In a UV curing unit, a quartz disc is clamped up against the lip of an aluminium plate. This part lies between the two, so that the quartz never bears on metal.
- Disc: 312 mm across, flat on top, with a 0.4 mm bevel at its edge.
- Lip: from the 301 mm light opening out to a 314.4 mm bore. Clamped, it stands 0.7 mm above the disc.
- Gas: on one side a channel 24 mm wide crosses the lip, with its roof 1.7 mm above the disc. Up to about 7 l/min of nitrogen must flow through it, over the disc's rim, to the space beneath a wafer's tape.
- No part of it may reach into the light opening.
- Surroundings: 365 nm light, warmth up to about 45 °C, and isopropanol from cleaning.
- 40 a year, with no money for moulds.

Quartz needs a soft, even bed, so this is a flat ring cut from closed-cell silicone sponge. Silicone stands the UV, the warmth and the isopropanol, and cutting from sheet needs no mould.

The sheet is 1 mm thick. In the 0.7 mm gap it is squeezed by 30%, enough to take up small errors in the lip without pressing hard on the glass.

The ring runs from 303 to 313 mm, a band 5 mm wide. Inside, it stays 1 mm back from the light opening, so it casts no shadow and has room to spread. Outside, it has 0.7 mm to the bore.

It is open for 24 mm, the full width of the gas channel. A closed ring would lie loose there and leave only 0.7 mm of the 1.7 mm height for the nitrogen. The gap also shows the fitter which way round it goes.

The part in FreeCAD (millimetres):

```python
"""Upper gasket."""

import FreeCAD as App
import Part
from FreeCAD import Vector

CLAMP_BORE = 303
DUCT_W = 24
WINDOW_D = 312
GASKET_T = 1


def make_window_gasket():
    outer = Part.makeCylinder((WINDOW_D + 1) / 2, GASKET_T)
    bore = Part.makeCylinder(CLAMP_BORE / 2, GASKET_T)
    return outer.cut(bore)


whole = make_window_gasket()
# open at the duct
duct = Part.makeBox(WINDOW_D, DUCT_W, GASKET_T, Vector(0, -DUCT_W / 2, 0))
gasket = whole.cut(duct).removeSplitter()

result = gasket
Part.show(result)
```
